A rainproof servo needs an upper housing that hangs it in its frame and holds the tops of its gear shafts, 200,000 a year. Take x from the output axis toward the motor and z up from the mounting plane: a 6 × 12 × 3 mm bearing has its underside at z = 9.3, with a 5.8 × 1 O-ring on the 6 mm shaft above it; a flanged brass bush (4 mm body, 1.9 long) seats at x = 10.5, z = 9.5; a 1.5 mm pin at x = 18.9 ends at z = 11.5; M4 frame screws stand at x = −14 and 34, y = ±5; 2 mm case screws rise to z = 7.8 at x = −7.2 and 27.2, y = ±7.4; and 1.7 mm pegs rise from z = 1.4 to 3.4 at x = 6.5 and 22.5, y = ±7.95. Below, an aluminium sleeve, 39.8 × 20.3 mm outside and centred at x = 10, ends at z = 0; on it lies a 37.2 × 17.7 × 1.4 mm deck, centred alike, with a 0.75 mm sealing cord round it. The gears turn inside the housing: at x = 0 they are 16.6 mm across up to z = 6.2; at x = 10.5, 13.9 mm up to z = 9; at x = 18.9, 13.6 mm up to z = 1.7, 9 mm up to z = 6.1 and 4.1 mm up to z = 9.2. The bearing takes 320 N sideways at 75 °C, and a horn turns above z = 15.

The bearing, bush, pin and frame screws must stay in line under 320 N, so one moulding carries them all. Glass-filled PBT is stiff at 75 °C and takes up little water.

Everything inside opens downward and the ring groove on the boss opens upward, so a two-plate mould without slides makes it. The side walls above the rim and most of the roof are about 1.3 mm thick. Bosses hang from the roof to the bearing, bush and pin, tied by a 0.9 mm rib. The brass bush is moulded in.

The bearing seat is 11.97 mm, 0.03 tight. Above it the 7.6 mm gland leaves 0.8 mm for the 1 mm cord, a squeeze of 20%, and the bearing then shuts the ring in. The peg holes are 1.68 mm, so the pegs sit without play. A 0.55 mm high rebate round the rim presses the sealing cord. The ears are 3.2 mm thick, with 4.3 mm holes opened by 2.6 mm slots.

The model, in CadQuery:

```python
"""Top cover. The origin lies 10 mm from the output axis toward the motor, and 28 mm below the mounting plane."""

from math import copysign, cos, isclose, radians, sin
import cadquery as cq

LENGTH, WIDTH, CORNER = 40, 20.5, 1.5
BAND_Z1 = 28
PLATEAU_Z = 40.8
OUTPUT_X = -10
DRAFT, CORE_DRAFT = 1, 0.6
WALL = 1.3
LEAD_IN = 0.3
ROOM_L, ROOM_W, ROOM_R = 37.3, 17.8, 1.2  # inside of the top cover; its round corners leave a land over the gasket
SCREW_X = 17.2
SCREW_Y = 7.4
PILOT_D = 1.7
PILOT_DEPTH = 7
LIP = 0.45
REBATE = 0.55
SHOULDER_Z = (39.4, 39.2, 37.5)  # at the output end, in the middle, at the motor end
PLATEAU_W, PLATEAU_DRAFT, PLATEAU_END, PLATEAU_SLOPE = 18, 3, 14.2, 22
EDGE_R, BLEND_R = 0.35, 0.2
BOSS_D, BOSS_RIM_Z, BOSS_Z, BOSS_TOP_D = 13.8, 41.7, 42.5, 11.4
GROOVE_D0, GROOVE_D1, GROOVE_Z, NOTCH_W, SHAFT_HOLE = 8.3, 10.5, 42.1, 1, 6.3
EAR_L, EAR_W, EAR_T, EAR_R = 54.4, 18.5, 3.2, 2.3
HOLE_D, HOLE_PITCH_X, HOLE_PITCH_Y, SLOT_W = 4.3, 48, 10, 2.6  # standard servo mount, 48 x 10
RIB_W, RIB_END, RIB_H = 1.5, 26, (1.9, 1.5, 0.35)  # heights at the wall, in the middle, at the end
LABEL_X = 7
LABEL_L = 10.2
LABEL_W = 15.4
LABEL_RECESS, LABEL_GAP = 0.25, 0.25
CORNER_BOSS_R, PIN_BOSS_R, BUSH_BOSS_R, BEARING_BOSS_R = 1.75, 1.9, 3.3, 7.7
GLAND_D = 7.6
GLAND_H = 1.3


class Gear:
    def __init__(self, module, teeth, shift, z0, z1):
        self.module, self.teeth, self.shift, self.z0, self.z1 = module, teeth, shift, z0, z1


SHIFT = 0.4
MOTOR_PINION, WHEEL_1 = Gear(0.3, 10, SHIFT, 25.3, 28.3), Gear(0.3, 46, -SHIFT, 26.5, 27.8)
PINION_2, WHEEL_3 = Gear(0.3, 11, SHIFT, 34.1, 37.2), Gear(0.3, 45, -SHIFT, 34.5, 37)
PINION_3, OUTPUT_WHEEL = Gear(0.5, 10, SHIFT, 30.1, WHEEL_3.z0), Gear(0.5, 32, -SHIFT, 30.3, 34.2)
CENTRE_X = OUTPUT_X + PINION_3.module * (PINION_3.teeth + OUTPUT_WHEEL.teeth) / 2
MOTOR_X = CENTRE_X + WHEEL_1.module * (MOTOR_PINION.teeth + WHEEL_1.teeth) / 2
CENTRE_PIN_D = 2
END_PIN_D = 1.5
END_PIN_L = 10
END_PLAY = 0.1
BUSH_D, BUSH_L, BUSH_FLANGE_D, BUSH_FLANGE_T = 4, 1.9, 5, 0.4  # moulded-in bushes
BUSH_GROOVE_D, BUSH_GROOVE_W = 3.4, 0.9
SPLINE_Z1 = 47.1
BEARING_D = 12
BEARING_W = 3
COVER_PRESS = 0.03
UPPER_BEARING_Z = 37.3
GLAND_Z = UPPER_BEARING_Z + BEARING_W
DECK_Z = 29.4
TAB_T = 0.9
DOWEL_X = (-3.5, 12.5)
DOWEL_Y = 7.95
DOWEL_D = 1.7
DOWEL_PRESS, DOWEL_BOSS_R, DOWEL_HOLE_DEPTH, DOWEL_FLARE = 0.02, 1.65, 7, 0.1
UPPER_BUSH_Z = WHEEL_3.z1 + END_PLAY + BUSH_FLANGE_T
UPPER_BUSH = cq.Location((CENTRE_X, 0, UPPER_BUSH_Z), (180, 0, 0))
END_PIN_Z = 29.5
CORNERS = [(sx, sy) for sx in (-1, 1) for sy in (-1, 1)]
SCREWS = [(sx * SCREW_X, sy * SCREW_Y) for sx, sy in CORNERS]
DOWELS = [(x, sy * DOWEL_Y) for x in DOWEL_X for sy in (-1, 1)]


def level(z, x=0):
    return cq.Workplane("XY", origin=(x, 0, z))


def rounded_rect(length, width, radius):
    return cq.Sketch().rect(length, width).vertices().fillet(radius)


def turned(x, y, points):
    """A solid of revolution about the vertical axis through x, y, from points (radius, z)."""
    return cq.Workplane("XZ", origin=(x, y, 0)).polyline(points).close().revolve(360, (0, 0, 0), (0, 1, 0))


def above_shoulder(drop):
    """All that lies over the top cover's curved shoulder."""
    reach = LENGTH / 2
    start, middle, end = [(x, z - drop) for x, z in zip((-reach, 0, reach), SHOULDER_Z)]
    return (
        cq.Workplane("XZ")
        .moveTo(*start)
        .threePointArc(middle, end)
        .lineTo(reach, SPLINE_Z1)
        .lineTo(-reach, SPLINE_Z1)
        .close()
        .extrude(WIDTH, both=True)
    )


def plateau(inset):
    """The raised top of the cover: round about the output, sloped at the other end."""
    foot_z, end_x = SHOULDER_Z[2] - 1 - inset, PLATEAU_END - inset
    top_z, half = PLATEAU_Z - inset, PLATEAU_W / 2 - inset
    slope = cq.Plane(
        origin=(end_x, 0, top_z),
        xDir=(0, 1, 0),
        normal=(cos(radians(PLATEAU_SLOPE)), 0, sin(radians(PLATEAU_SLOPE))),
    )
    beyond = cq.Workplane(slope).rect(2 * LENGTH, 2 * LENGTH).extrude(LENGTH)
    return (
        level(foot_z)
        .moveTo(OUTPUT_X, -half)
        .lineTo(OUTPUT_X + LENGTH, -half)
        .lineTo(OUTPUT_X + LENGTH, half)
        .lineTo(OUTPUT_X, half)
        .threePointArc((OUTPUT_X - half, 0), (OUTPUT_X, -half))
        .close()
        .extrude(top_z - foot_z, taper=PLATEAU_DRAFT)
        .cut(beyond)
        .faces(">X").edges("not |Y").fillet(2 * EDGE_R)
        .faces(">Z").edges().fillet(EDGE_R)
    )


def gear_room():
    """The hollow of the top cover, less its bosses."""
    a, b = ROOM_L / 2, ROOM_W / 2
    x, y = SCREW_X - CORNER_BOSS_R, SCREW_Y - CORNER_BOSS_R
    # The corners are left solid, rounded about the screws
    room = (
        level(DECK_Z)
        .moveTo(-x, -b)
        .lineTo(x, -b)
        .lineTo(x, -SCREW_Y)
        .tangentArcPoint((SCREW_X, -y), relative=False)
        .lineTo(a, -y)
        .lineTo(a, y)
        .lineTo(SCREW_X, y)
        .tangentArcPoint((x, SCREW_Y), relative=False)
        .lineTo(x, b)
        .lineTo(-x, b)
        .lineTo(-x, SCREW_Y)
        .tangentArcPoint((-SCREW_X, y), relative=False)
        .lineTo(-a, y)
        .lineTo(-a, -y)
        .lineTo(-SCREW_X, -y)
        .tangentArcPoint((-x, -SCREW_Y), relative=False)
        .close()
        .extrude(PLATEAU_Z - DECK_Z, taper=CORE_DRAFT)
        .cut(above_shoulder(WALL))
        .union(plateau(WALL))
        .union(level(BAND_Z1).placeSketch(rounded_rect(ROOM_L, ROOM_W, ROOM_R)).extrude(DECK_Z - BAND_Z1))
        .union(
            level(BAND_Z1)
            .placeSketch(rounded_rect(LENGTH - 2 * LIP, WIDTH - 2 * LIP, CORNER - LIP))
            .extrude(REBATE)
        )
    )
    # Bosses for the upper bearing, the bush and the end pin, tied by a rib
    for x, r, z in (
        (OUTPUT_X, BEARING_BOSS_R, UPPER_BEARING_Z),
        (CENTRE_X, BUSH_BOSS_R, UPPER_BUSH_Z),
        (MOTOR_X, PIN_BOSS_R, PINION_2.z1 + END_PLAY),
    ):
        room = room.cut(level(z, x).circle(r).extrude(PLATEAU_Z - z, taper=-DRAFT))
    room = room.cut(
        level(PLATEAU_Z - 3, (OUTPUT_X + MOTOR_X) / 2).box(MOTOR_X - OUTPUT_X, TAB_T, 3, centered=(True, True, False))
    )
    # Bosses for the deck's pegs
    pegs = (
        level(DECK_Z)
        .pushPoints([(x, y + copysign(DOWEL_BOSS_R, y)) for x, y in DOWELS])
        .slot2D(4 * DOWEL_BOSS_R, 2 * DOWEL_BOSS_R, 90)
        .extrude(PLATEAU_Z - DECK_Z, taper=-CORE_DRAFT)
    )
    return room.cut(pegs)


def ears():
    """Both mounting ears: slotted holes, blended upper edges, and an arched rib on each."""
    ear_z, root_x = BAND_Z1 + EAR_T, LENGTH / 2 - LIP
    start, middle, end = [(x, ear_z + h) for x, h in zip((root_x, (root_x + RIB_END) / 2, RIB_END), RIB_H)]
    rib = (
        cq.Workplane("XZ")
        .moveTo(*start)
        .threePointArc(middle, end)
        .lineTo(RIB_END, ear_z)
        .lineTo(root_x, ear_z)
        .close()
        .extrude(RIB_W / 2, both=True)
        .edges("%CIRCLE").fillet(BLEND_R)
    )
    slots = (
        cq.Sketch()
        .rarray(HOLE_PITCH_X, HOLE_PITCH_Y, 2, 2)
        .circle(HOLE_D / 2)
        .reset()
        .rarray(HOLE_PITCH_X + HOLE_D, HOLE_PITCH_Y, 2, 2)
        .rect(HOLE_D, SLOT_W)
        .reset()
        .clean()
    )
    return (
        level(BAND_Z1)
        .placeSketch(rounded_rect(EAR_L, EAR_W, EAR_R))
        .extrude(EAR_T, taper=CORE_DRAFT)
        .cut(level(BAND_Z1).placeSketch(slots).extrude(EAR_T, taper=-CORE_DRAFT))
        .faces(">Z").edges().fillet(BLEND_R)
        .union(rib)
        .union(rib.rotate((0, 0, 0), (0, 0, 1), 180))
    )


def blind_hole(x, y, z, d, depth, flare=0.2):
    """A cored hole with a lead-in at its mouth; it runs down if depth is negative."""
    lead = LEAD_IN if depth > 0 else -LEAD_IN
    return turned(x, y, [(0, z), (d / 2 + flare, z), (d / 2, z + lead), (d / 2, z + depth), (0, z + depth)])


def bush_room():
    """What a bush and the pin that holds it take up in the mould. The flange lies on z = 0, the body below it."""
    land = (BUSH_L - BUSH_GROOVE_W) / 2
    room = level(0).circle(BUSH_GROOVE_D / 2).extrude(-BUSH_L)
    for z in (0, land - BUSH_L):
        room = room.union(level(z).circle(BUSH_D / 2).extrude(-land))
    room = room.union(level(0).circle(BUSH_FLANGE_D / 2).extrude(BUSH_FLANGE_T))
    return room.union(level(0).circle(CENTRE_PIN_D / 2).extrude(-(BUSH_L + END_PLAY)))


cover = (
    level(BAND_Z1)
    .placeSketch(rounded_rect(LENGTH, WIDTH, CORNER))
    .extrude(PLATEAU_Z - BAND_Z1, taper=DRAFT)
    .cut(above_shoulder(0))
    .faces(">Z").edges().fillet(EDGE_R)
    .union(plateau(0))
)

# Boss with a bevelled rim, a ring groove and four notches
boss = turned(OUTPUT_X, 0, [
    (0, PLATEAU_Z), (BOSS_D / 2, PLATEAU_Z), (BOSS_D / 2 - 0.05, BOSS_RIM_Z), (BOSS_TOP_D / 2, BOSS_Z), (GROOVE_D1 / 2, BOSS_Z),
    (GROOVE_D1 / 2, GROOVE_Z), (GROOVE_D0 / 2, GROOVE_Z), (GROOVE_D0 / 2, BOSS_Z), (0, BOSS_Z),
])
boss = (
    boss.edges("%CIRCLE")
    .filter(lambda e: e.Center().z > PLATEAU_Z + 0.1 and not isclose(e.Center().z, GROOVE_Z, abs_tol=0.01))
    .fillet(BLEND_R)
)
notches = (
    level(GROOVE_Z, OUTPUT_X)
    .polarArray((GROOVE_D1 + BOSS_D) / 4, 0, 360, 4)
    .box(2, NOTCH_W, 1, centered=(True, True, False))
)
label = level(PLATEAU_Z - LABEL_RECESS, LABEL_X).box(
    LABEL_L + 2 * LABEL_GAP, LABEL_W + 2 * LABEL_GAP, LABEL_RECESS, centered=(True, True, False)
)
cover = cover.union(boss).cut(notches).cut(label).union(ears()).cut(gear_room())

# Bearing seat, seal gland and shaft hole
seat = (BEARING_D - COVER_PRESS) / 2
cover = cover.cut(turned(OUTPUT_X, 0, [
    (0, UPPER_BEARING_Z), (seat + LEAD_IN, UPPER_BEARING_Z), (seat, UPPER_BEARING_Z + LEAD_IN), (seat, GLAND_Z), (GLAND_D / 2 + 0.2, GLAND_Z),
    (GLAND_D / 2, GLAND_Z + 0.2), (GLAND_D / 2, GLAND_Z + GLAND_H), (SHAFT_HOLE / 2, GLAND_Z + GLAND_H), (SHAFT_HOLE / 2, BOSS_Z), (0, BOSS_Z),
]))
cover = cover.cut(cq.Workplane(obj=bush_room().val().moved(UPPER_BUSH)))
cover = cover.cut(blind_hole(MOTOR_X, 0, PINION_2.z1 + END_PLAY, END_PIN_D, END_PIN_Z + END_PIN_L - PINION_2.z1 + END_PLAY))
for x, y in SCREWS:
    cover = cover.cut(blind_hole(x, y, DECK_Z, PILOT_D, PILOT_DEPTH))
for x, y in DOWELS:
    cover = cover.cut(blind_hole(x, y, DECK_Z, DOWEL_D - DOWEL_PRESS, DOWEL_HOLE_DEPTH, DOWEL_FLARE))

result = cover
```
